- Job: guide the sprung rod of a brick gripper under a quadcopter's tray.
- Datum: the tray's underside on the rod's axis; depths count down. The tray has 3.4 mm holes at 26 x 26 mm.
- Rod: 14 mm shank. Its 20 mm collar, 4 mm high, has flats 17 mm apart and a 45° underside. It rests with the full diameter's lower edge at 34.5 mm, rises 28 mm and must not turn.
- Bush for the shank: 16 mm outside, 10 mm long.
- Spring seat: a disc 22 mm across, 1.5 mm thick at the rim and coned below, lies against the tray.
- Raised, the head's pivot is at 55.5 mm, with a flat floor 4 mm above it. It must still tilt 10°.
- Load: 24 N down, or 7.4 N sideways at the pivot, 83.5 mm deep at rest.
- A cable bundle needs a tie point on the nose side.
- Sand. 10 a year.

The guide is a stepped tube with a flange, and inside it has flats that no drill makes. I print it in PETG on its flange, then drill and ream the bush's seat, since a printed bore isn't round enough.

The collar runs in a 20.4 mm bore between flats 17.4 mm apart, which keep the brick's heading. It lands in a 45° cone just above the bush, so the 24 N go into the body and not into the bush. A lip round the 14.6 mm mouth shuts the bush in from below.

Outside, the tube is 25 mm across and 49.5 mm long. Its last 6 mm taper to 21 mm. At 10° of tilt the head's floor then rises to 10.5 tan 10° + 4 / cos 10° = 5.9 mm above the pivot, and 6 mm are free; an untapered end would touch.

Under the flange the side pull gives 7.4 x 77.5 / 850 mm³ = 0.7 MPa, little even across layers. The flange takes four heat-set inserts. A 2.5 mm vent lets air out from behind the rod, and a small bridge takes the cable tie.

The model, in CadQuery:

```python
"""Gripper guide. Hangs from z = 0. The rod's collar runs between two flats and lands in a cone, just above the bush."""

import cadquery as cq

M3_INSERT = 4
PLATE_T, TRAY_T, PLATE_GAP = 1.5, 2, 22
BELLY_Z = -PLATE_GAP / 2 - PLATE_T
POST_L = 55
TRAY_Z = BELLY_Z - POST_L - TRAY_T
PIVOT_Z = -153
GUIDE_D, GUIDE_L, GUIDE_FLANGE, GUIDE_FLANGE_T, GUIDE_SCREWS = 25, 49.5, 36, 6, 26
GUIDE_NOSE = (6, 2)  # its end tapers: length, and depth a side
GUIDE_PLAY, GUIDE_TIE_Z, GUIDE_VENT_D, GUIDE_VENT_Z = 0.4, -94, 2.5, -81
GUIDE_LIP, GUIDE_MOUTH, DRILL_SLOPE = 1.8, 14.6, 0.6  # the bush is shut in between this lip and the rod's collar
BRIDGE, BRIDGE_TUNNEL = (8, 5, 4.2), (4, 2.1)  # tie bridge on the guide
BUSH_D = 16
ROD_D = 14
ROD_TOP = 53
ROD_COLLAR_D, ROD_COLLAR_H, ROD_FLATS = 20, 4, 17
SEAT_D = 22
SEAT_RIM = 1.5


bore = (ROD_COLLAR_D + GUIDE_PLAY) / 2
landing = PIVOT_Z + ROD_TOP - ROD_COLLAR_H - TRAY_Z + GUIDE_PLAY / 2
seat, lip = BUSH_D / 2, GUIDE_LIP - GUIDE_L
room = (
    cq.Workplane("XZ")
    .polyline([(0, 0), (0, lip - DRILL_SLOPE * seat), (seat, lip), (seat, landing - bore + seat), (bore, landing), (bore, 0)])
    .close()
    .revolve(360, (0, 0, 0), (0, 1, 0))
    .intersect(cq.Workplane("XY").box(GUIDE_D, ROD_FLATS + GUIDE_PLAY, 2 * GUIDE_L))
)

nose_l, nose_depth = GUIDE_NOSE
barrel = (
    cq.Workplane("XZ")
    .polyline([(0, 0), (0, -GUIDE_L), (GUIDE_D / 2 - nose_depth, -GUIDE_L), (GUIDE_D / 2, nose_l - GUIDE_L), (GUIDE_D / 2, 0)])
    .close()
    .revolve(360, (0, 0, 0), (0, 1, 0))
)

# tie bridge, with a ramp for printing
bridge = (
    cq.Workplane("YZ", origin=(0, GUIDE_D / 2 - 1, GUIDE_TIE_Z - TRAY_Z - 2))
    .polyline([(0, 0), (BRIDGE[2] + 1, 0), (BRIDGE[2] + 1, 3), (0, BRIDGE[2] + 4)])
    .close()
    .extrude(BRIDGE[0] / 2, both=True)
)
tunnel = (
    cq.Workplane("XY")
    .box(*BRIDGE_TUNNEL, 4 * BRIDGE[1])
    .translate((0, (GUIDE_D + BRIDGE_TUNNEL[1]) / 2 + 0.2, GUIDE_TIE_Z - TRAY_Z))
)

# lets the air out from behind the rod
vent = cq.Workplane("YZ", origin=(0, 0, GUIDE_VENT_Z - TRAY_Z)).circle(GUIDE_VENT_D / 2).extrude(-GUIDE_D)

# the spring seat lies in a cone too
seat_r, seat_z = (SEAT_D + GUIDE_PLAY) / 2, GUIDE_PLAY / 2 - SEAT_RIM
cone_z = seat_z - (SEAT_D + GUIDE_PLAY - ROD_D) / 2
spring_seat = (
    cq.Workplane("XZ")
    .polyline([(0, 0), (0, cone_z), (ROD_D / 2, cone_z), (seat_r, seat_z), (seat_r, 0)])
    .close()
    .revolve(360, (0, 0, 0), (0, 1, 0))
)

guide = (
    cq.Workplane("XY")
    .rect(GUIDE_FLANGE, GUIDE_FLANGE)
    .extrude(-GUIDE_FLANGE_T)
    .edges("|Z")
    .fillet(5)
    .union(barrel)
    .edges(cq.selectors.RadiusNthSelector(-1))
    .edges(">Z")
    .fillet(3)
    .union(bridge)
    .cut(tunnel)
    .cut(room)
    .pushPoints([(0, 0)])
    .hole(GUIDE_MOUTH)
    .cut(vent)
    .cut(spring_seat)
    .pushPoints([(i * GUIDE_SCREWS / 2, j * GUIDE_SCREWS / 2) for i in (-1, 1) for j in (-1, 1)])
    .hole(M3_INSERT)
)

result = guide
```
